Equipment trays and a battery clamp are screwed down inside a watertight aluminium hull, and no screw may pierce its floor. Design the fixing point that stands on that floor.

The floor is 5 mm thick, with a 10 mm hole at each point. Taking its inner face as zero, the trays' underside lies at 13 mm. Their M6 screws reach down to 4 mm; the battery clamp's reach to 7 mm. The batteries pull with up to 35 N on a point, besides the tightening of the screw.

Outside is brackish water at 0.1 MPa. The joint to the floor has to be tight for good, and the tops of all points must lie in one plane after the hull is finished. Each hull has 12, so 24 a year.

A blind thread in a welded stud meets this: turned from 6061, which welds to the aluminium floor.

A 9.8 mm spigot, 5 long, drops into the floor's hole and places the boss. The 16 mm body leaves a 3.1 mm shoulder round it to stand on, and is welded tight all round.

The M6 thread is 11.5 deep from the top, past the deepest screw's 9 mm. Its core hole ends 13.5 down, which leaves 4.5 mm of solid metal towards the water.

The top is at 13 mm. It is spot-faced, drilled and tapped after welding, since heat would tilt a finished face and distort a finished thread.

The part in CadQuery (millimetres):

```python
"""Floor boss."""

import cadquery as cq

PITCH = {3: 0.5, 4: 0.7, 5: 0.8, 6: 1, 8: 1.25, 10: 1.5, 12: 1.5, 16: 1.5, 20: 1, 22: 1.5}  # ISO threads; from M12 on, the fittings' fine ones
WALL = 5
BOSS = (16, 13, 6, 11.5)  # diameter, height, thread and its depth: bosses keep screw holes out of the pressure walls
SPIGOT, SPIGOT_PLAY = 10, 0.2  # each boss and pad stands with its spigot in a laser-cut hole, and is welded tight all round


def tap_blind(piece, d, depth):
    """Tapped hole that goes down from the top of the part, with its deeper core hole."""
    piece = piece.faces(">Z").workplane(origin=(0, 0, 0)).hole(d, depth)
    return piece.faces(">Z").workplane(origin=(0, 0, 0)).hole(d - PITCH[d], depth + 2 * PITCH[d])


def tapped_boss(d, high, thread, depth, spigot=SPIGOT, foot=WALL):
    piece = (
        cq.Workplane("XY")
        .circle((spigot - SPIGOT_PLAY) / 2)
        .extrude(-foot)
        .faces("<Z")
        .edges()
        .chamfer(0.5)
        .union(cq.Workplane("XY").circle(d / 2).extrude(high))
    )
    return tap_blind(piece, thread, depth)


result = tapped_boss(*BOSS)
```
